We need the first gear of a toy's drive, the one on the motor. All distances are from the motor's front face.

- The shaft is 2.0 mm, knurled at its end, and stands out 10 mm. A housing rib takes up the first 1.7 mm.
- It drives a 34-tooth gear: module 0.6, 20 degrees, profile shift -0.35, centre 13.2 mm away, face from 4.5 to 7.5 mm.
- The ratio is 3.4 to 1.
- The motor runs at up to 8,250 rpm and stalls at 3.1 mN m, both ways round.

It is greased and lives indoors in a closed housing. The gear must sit at the same depth every time without a gauge, and must never slip. 100,000 a year.

A ratio of 3.4 against 34 teeth means 10 teeth. So few would be undercut, so the profile is shifted by +0.35, which matches the partner's -0.35 and keeps the 13.2 mm centres.

At stall the tooth carries 3.1 N mm / 3 mm = 1 N. Acetal takes that easily, runs well in grease and moulds in one shot.

The bore is 1.96 mm for the 2.0 mm shaft, a press fit that the knurl bites into. It is blind and 6.5 mm deep. The fitter presses until the shaft meets the floor, and the gear then starts 3.5 mm from the motor's face, clear of the rib and across the whole partner. A countersunk mouth guides the shaft in.

The closed end is 1.2 mm thick and gives the mould a gate in the exact middle, so the teeth fill evenly. About 1.5 mm of wall remains between bore and tooth root.

The part in CadQuery (millimetres):

```python
"""Pinion. Pressed on the knurled end of the motor's shaft until that meets the floor of its bore.

z = 0 is its open end, 3.5 from the motor's front face, and z points away from the motor.
MOTOR_X (that face), GEAR_X and PINION_X are counted along the shaft from the middle of the housing.
"""

from math import acos, cos, pi, radians, sin, tan
import cadquery as cq

EDGE_R = 0.4
MODULE = 0.6
PINION_TEETH = 10
SHIFT = 0.35
BACKLASH = 0.12
PRESSURE = 20
GEAR_BOSS = 0.5
GEAR_X = 9
MOTOR_SHAFT_D = 2
MOTOR_SHAFT_OUT = 10
MOTOR_PRESS = 0.04
MOTOR_X = 5
PINION_X, PINION_CAP = GEAR_X - GEAR_BOSS, 1.2
PINION_BORE_DEEP = MOTOR_X + MOTOR_SHAFT_OUT - PINION_X


def teeth(count, shift, first=0, module=MODULE):
    """The outline of an involute gear; a tooth stands at the angle first."""
    pitch_r, angle = module * count / 2, radians(PRESSURE)
    base, tip, root = pitch_r * cos(angle), pitch_r + module * (1 + shift), pitch_r - module * (1.25 - shift)
    half = (module * (pi / 2 + 2 * shift * tan(angle)) - BACKLASH / 2) / (2 * pitch_r) + tan(angle) - angle

    def flank(r, centre, side):
        roll = acos(min(base / r, 1))
        turn = centre + side * (half - tan(roll) + roll)
        return r * cos(turn), r * sin(turn)

    start = max(base, root + module / 4)
    middle = (start + tip) / 2
    outline = cq.Workplane("XY").moveTo(*flank(root, radians(first), -1))
    for k in range(count):
        centre = radians(first) + 2 * pi * k / count
        if k > 0:
            outline = outline.lineTo(*flank(root, centre, -1))
        outline = (
            outline.lineTo(*flank(start, centre, -1))
            .threePointArc(flank(middle, centre, -1), flank(tip, centre, -1))
            .lineTo(*flank(tip, centre, 1))
            .threePointArc(flank(middle, centre, 1), flank(start, centre, 1))
            .lineTo(*flank(root, centre, 1))
        )
    return outline.close()


result = (
    teeth(PINION_TEETH, SHIFT)
    .extrude(PINION_BORE_DEEP + PINION_CAP)
    .faces("<Z")
    .workplane(origin=(0, 0, 0))
    .cskHole(MOTOR_SHAFT_D - MOTOR_PRESS, MOTOR_SHAFT_D + 2 * EDGE_R, 82, depth=PINION_BORE_DEEP)
)
```
